This piston drives a small gripper by air at up to 8 bar, in a 16 H8 bore. Heights are in mm from the top face of a sensing magnet that hangs below it, with the piston at the top of its 13.5 stroke.

- The magnet is a ring, 15.5 x 7 x 2, glued on. It is brittle and must take no blow or clamping force.
- The piston stops against a cap at 13.8 above, and at the bottom on the bore's floor, 15.75 below.
- A spring, 11.7 outside, needs 12.8 of length below the cap and pushes with 17 to 31 N.
- A 4.97 rod comes down through the spring. An M2.5 button screw, head 4.7 x 1.4, fastens it from below and carries 177 N.
- From 10.45 up the bore is 16.6 wide. Air enters there at 11.25, and must act on the piston even while it touches the cap.
- Bought seal: 13 x 1.5 O-ring. Bought guide ring: 16 x 14 x 2.5.
- 10,000 a year, 5 to 60 °C.

Spring and magnet leave 1.0 mm of height between them, so the crown has to be thin and still carry the rod's screw. That calls for metal: 6061-T6, turned from bar.

The piston is a cup. The spring stands inside it with 0.4 mm of play, on a crown 0.9 mm thick. Below, a 6.9 mm hub passes through the magnet and stands 0.25 mm proud, so the hub meets the floor and the magnet never does. The magnet sits on a ledge 0.1 mm high, clear of the crown when that flexes.

The rod stands in a pilot 0.85 mm deep. The screw's head is sunk 1.6 mm into the hub, which leaves 0.8 mm of metal clamped between them.

The guide ring's groove is near the crown, and the seal's gland near the top of the skirt, where it still runs in the 16 mm bore. The rim is set back to 14.5 mm and drilled across at 1.5 mm, so air reaches the cup while the rim lies on the cap.

CAD program (FreeCAD, mm):

```python
"""Piston. A cup under the spring: a hub and a ledge for the magnet below, the guide ring's groove near the crown, the seal's gland near the rim."""

import FreeCAD as App
import Part
from FreeCAD import Vector

LEAD_IN = 0.3
COAT = 0.025  # what hard anodising takes from the cylinder's bore
FOR_COAT = COAT + 0.01  # the bore is cut so much over size, and finishes in the middle of H8
DUCT_D = 1.5
BORE, STROKE = 16.0, 13.5
FLOOR_Z = 2.0
STEP_Z = 28.2
GLAND_DEEP = 1.3
GLAND_W = 1.75
ROD_BORE = 5.0
SPRING_D = 11.7
SPRING_PLAY = 0.4
PLATE_Z = 34.45
CAP_WALL = 1.15
CAP_H = CAP_WALL + GLAND_W
CAP_Z = PLATE_Z - CAP_H
MAGNET_HOLE = 7.0
MAGNET_T = 2.0
LEDGE_D, LEDGE_H = MAGNET_HOLE + 1, 0.1  # the magnet's seat holds it clear of the crown, which flexes at the stops
PISTON_HUB_D, PISTON_HUB_H = MAGNET_HOLE - 0.1, MAGNET_T + 0.25  # stands proud of the magnet
PISTON_Z = FLOOR_Z + STROKE + PISTON_HUB_H
PISTON_D = BORE - 0.2
PISTON_H = CAP_Z - PISTON_Z
CROWN_T, LAND_EDGE = 0.9, 0.2
CUP_D, CUP_Z = SPRING_D + SPRING_PLAY, LEDGE_H + CROWN_T
RIM_D, RIM_Z = 14.5, STEP_Z - PISTON_Z  # set back from the upper duct
VENT_D, VENT_Z = DUCT_D, (RIM_Z + PISTON_H) / 2  # lets the air into the cup while the rim lies on the cap
GLAND_Z, GLAND_ROOT_D = RIM_Z - 1.7, BORE + FOR_COAT - 2 * GLAND_DEEP
RING_ROOT_D = 14.0
RING_H = 2.5
RING_Z, RING_GROOVE_W = LEDGE_H + 2.2, RING_H + 0.15
M2_5_HOLE = 2.9
BUTTON_SEAT_D, BUTTON_SEAT_DEEP = 5.0, 1.6  # sinks the head into the hub
PILOT_DEEP = 0.85


hub, ledge, skirt, rim, cup = PISTON_HUB_D / 2, LEDGE_D / 2, PISTON_D / 2, RIM_D / 2, CUP_D / 2
outline = [
    (0, -PISTON_HUB_H),
    (hub - LAND_EDGE, -PISTON_HUB_H), (hub, -PISTON_HUB_H + LAND_EDGE),
    (hub, 0), (ledge, 0), (ledge, LEDGE_H),
    (skirt - LAND_EDGE, LEDGE_H), (skirt, LEDGE_H + LAND_EDGE),
    (skirt, RIM_Z - LAND_EDGE), (skirt - LAND_EDGE, RIM_Z),
    (rim, RIM_Z),
    (rim, PISTON_H - LAND_EDGE), (rim - LAND_EDGE, PISTON_H),
    (cup + LEAD_IN, PISTON_H), (cup, PISTON_H - LEAD_IN),
    (cup, CUP_Z), (0, CUP_Z),
]
points = [Vector(r, 0, z) for r, z in outline]
section = Part.Face(Part.makePolygon(points + points[:1]))
piston = section.revolve(Vector(0, 0, 0), Vector(0, 0, 1), 360)

for root, z, wide in ((GLAND_ROOT_D, GLAND_Z, GLAND_W), (RING_ROOT_D, RING_Z, RING_GROOVE_W)):
    base = Vector(0, 0, z - wide / 2)
    groove = Part.makeCylinder(BORE, wide, base).cut(Part.makeCylinder(root / 2, wide, base))
    piston = piston.cut(groove)

# The rod's pilot, the screw's hole and its counterbore
through = CUP_Z + PISTON_HUB_H
piston = piston.cut(Part.makeCylinder(ROD_BORE / 2, PILOT_DEEP, Vector(0, 0, CUP_Z - PILOT_DEEP)))
piston = piston.cut(Part.makeCylinder(M2_5_HOLE / 2, through, Vector(0, 0, -PISTON_HUB_H)))
piston = piston.cut(Part.makeCylinder(BUTTON_SEAT_D / 2, BUTTON_SEAT_DEEP, Vector(0, 0, -PISTON_HUB_H)))

# Air holes across the rim
piston = piston.cut(Part.makeCylinder(VENT_D / 2, PISTON_D, Vector(0, -PISTON_D / 2, VENT_Z), Vector(0, 1, 0)))

result = piston
Part.show(result)
```
